A metal cable plug sits loosely in its cage, and the gap round it leaks radio noise. This part bridges the gap electrically. Datum: the plug's stop face x = 0, toward the nose positive.

- Seat: a waist round the plug from x 0 to 8.4 mm, 12.95 wide and 7.95 high, corners 0.3 mm; the body ahead of it is 13.55 x 8.55.
- Cage inside: 14 x 8.95 mm. The plug may lie on the cage's floor.
- Underneath, the middle 4.3 mm must stay free for the latch.
- Two slots in the 0.7 mm floor, 2.6 long and 0.6 wide, centred at x 5.4 and 2.45 either side of the middle.
- Must press on all four walls, slide in nose first and survive repeated plugging.
- It goes on after the plug is closed. 0 to 70 °C. 400,000 a year.

Contact on four walls with under 1 mm of room means thin sprung fingers. I stamp 301 spring steel, 0.05 mm thick, in a progressive die and wrap it on a multi-slide. The band is 5 mm wide and open underneath by 5.7 mm, so it springs over the waist; its ends turn up as hooks into the floor slots.

Eighteen fingers, each 3 mm long, point back from the band, so the cage presses them down as the plug enters. Six are on top, four on each side and two each side of the latch. They flare by 21°, those underneath by 15° because the plug may rest on them. Free, they span 15.2 x 9.9 mm.

A side finger in a centred plug bends 0.62 mm: 3 × 193,000 × 0.05 × 0.62 / (2 × 3²) = 1,000 MPa, against a yield of about 1,330 in an extra-hard temper. With the plug pushed hard against one wall it bends 0.85 mm, and the same sum gives about 1,360 MPa. That is just past yield, so it may take a set, and wear needs a test.

The part in FreeCAD (millimetres):

```python
"""EMI spring. A band that snaps round the waist and hooks into the floor either side of the latch, with fingers that flare toward the plug's stop face."""

import FreeCAD as App
import Part
from FreeCAD import Vector

WIDTH = 13.55
HEIGHT = 8.55
WAIST_L, WAIST_STEP = 8.4, 0.3  # seat of the EMI spring
WAIST_W, WAIST_BOTTOM, WAIST_TOP = WIDTH - 2 * WAIST_STEP, WAIST_STEP, HEIGHT - WAIST_STEP
PLAY = 0.1  # clearance a side
SKIRT_T, SKIRT_R, SKIRT_GAP = 0.05, 0.3, 5.7
HOOK_X = 5.4
HOOK_L = 2.4
HOOK_Y = 2.45
HOOK_H = 0.65
BAND_X0, BAND_X1 = 3.3, WAIST_L - PLAY
FINGER_L, FINGER_FLARE, FINGER_GAP, FINGER_R = 3, 21, 0.25, 0.3
TOP_FINGERS, SIDE_FINGERS, TOP_PITCH, SIDE_PITCH = 6, 4, 2.05, 1.85
UNDER_FINGERS, UNDER_PITCH, UNDER_Y, UNDER_FLARE = 2, 1.55, 4.6, 15  # flatter, as the plug lies on the cage's floor
CORNER_SLOTS, CORNER_SLOT_L = (4.7, 6.4), 0.8
SIDES = (1, -1)

X_AXIS, Y_AXIS = Vector(1, 0, 0), Vector(0, 1, 0)

middle, high = (WAIST_TOP + WAIST_BOTTOM) / 2, WAIST_TOP - WAIST_BOTTOM
rows = [(App.Placement(Vector(0, 0, WAIST_TOP), App.Rotation()), TOP_FINGERS, TOP_PITCH, FINGER_FLARE)]
for side in SIDES:
    beside = App.Placement(Vector(0, side * WAIST_W / 2, middle), App.Rotation(X_AXIS, -side * 90))
    under = App.Placement(Vector(0, side * UNDER_Y, WAIST_BOTTOM), App.Rotation(X_AXIS, 180))
    rows.append((beside, SIDE_FINGERS, SIDE_PITCH, FINGER_FLARE))
    rows.append((under, UNDER_FINGERS, UNDER_PITCH, UNDER_FLARE))


def rounded_bar(width, height, length, radius):
    """Bar along x, centred on the axis, with its long edges rounded."""
    bar = Part.makeBox(length, width, height, Vector(0, -width / 2, -height / 2))
    return bar.makeFillet(radius, [e for e in bar.Edges if e.BoundBox.XLength > length / 2])


def tube(width, length):
    """Rounded sheet tube along x, with the given inner width."""
    outer = rounded_bar(width + 2 * SKIRT_T, high + 2 * SKIRT_T, length, SKIRT_R + SKIRT_T)
    inner = rounded_bar(width, high, length, SKIRT_R)
    return outer.cut(inner)


skirt = tube(WAIST_W, BAND_X1 - BAND_X0).translated(Vector(BAND_X0, 0, middle))
skirt = skirt.cut(Part.makeBox(WAIST_L, SKIRT_GAP, middle, Vector(0, -SKIRT_GAP / 2, 0)))

hook = tube(SKIRT_GAP, HOOK_L).translated(Vector(HOOK_X - HOOK_L / 2, HOOK_Y + SKIRT_GAP / 2, middle))
hook = hook.common(Part.makeBox(WAIST_L, SKIRT_GAP / 2, WAIST_BOTTOM + HOOK_H))
skirt = skirt.multiFuse([hook, hook.mirror(Vector(0, 0, 0), Y_AXIS)]).removeSplitter()

slot_w = 2 * (SKIRT_R + SKIRT_T)
corners = [
    Vector(x, side * (WAIST_W / 2 + SKIRT_T), z)
    for x in CORNER_SLOTS
    for side in SIDES
    for z in (WAIST_TOP + SKIRT_T, WAIST_BOTTOM - SKIRT_T)
]
skirt = skirt.cut(
    [
        Part.makeBox(CORNER_SLOT_L, slot_w, slot_w, corner - Vector(CORNER_SLOT_L / 2, slot_w / 2, slot_w / 2))
        for corner in corners
    ]
)

fingers = []
for place, count, pitch, angle in rows:
    width = pitch - FINGER_GAP
    bend = Vector(BAND_X0, 0, SKIRT_T + SKIRT_R)
    section = Part.Face(
        Part.makePolygon(
            [
                Vector(BAND_X0, -width / 2, 0),
                Vector(BAND_X0, width / 2, 0),
                Vector(BAND_X0, width / 2, SKIRT_T),
                Vector(BAND_X0, -width / 2, SKIRT_T),
                Vector(BAND_X0, -width / 2, 0),
            ]
        )
    )
    root = section.revolve(bend, Y_AXIS, angle)

    blade = Part.makeBox(FINGER_L, width, SKIRT_T, Vector(BAND_X0 - FINGER_L, -width / 2, 0))
    tip = [
        e
        for e in blade.Edges
        if e.BoundBox.ZLength > SKIRT_T / 2 and e.BoundBox.XMax < BAND_X0 - FINGER_L / 2
    ]
    blade = blade.makeFillet(FINGER_R, tip)
    blade.rotate(bend, Y_AXIS, angle)

    finger = root.fuse(blade).removeSplitter()
    for i in range(count):
        spot = place * App.Placement(Vector(0, (i - (count - 1) / 2) * pitch, 0), App.Rotation())
        fingers.append(finger.transformed(spot.toMatrix()))

result = skirt.multiFuse(fingers).removeSplitter()
Part.show(result)
```
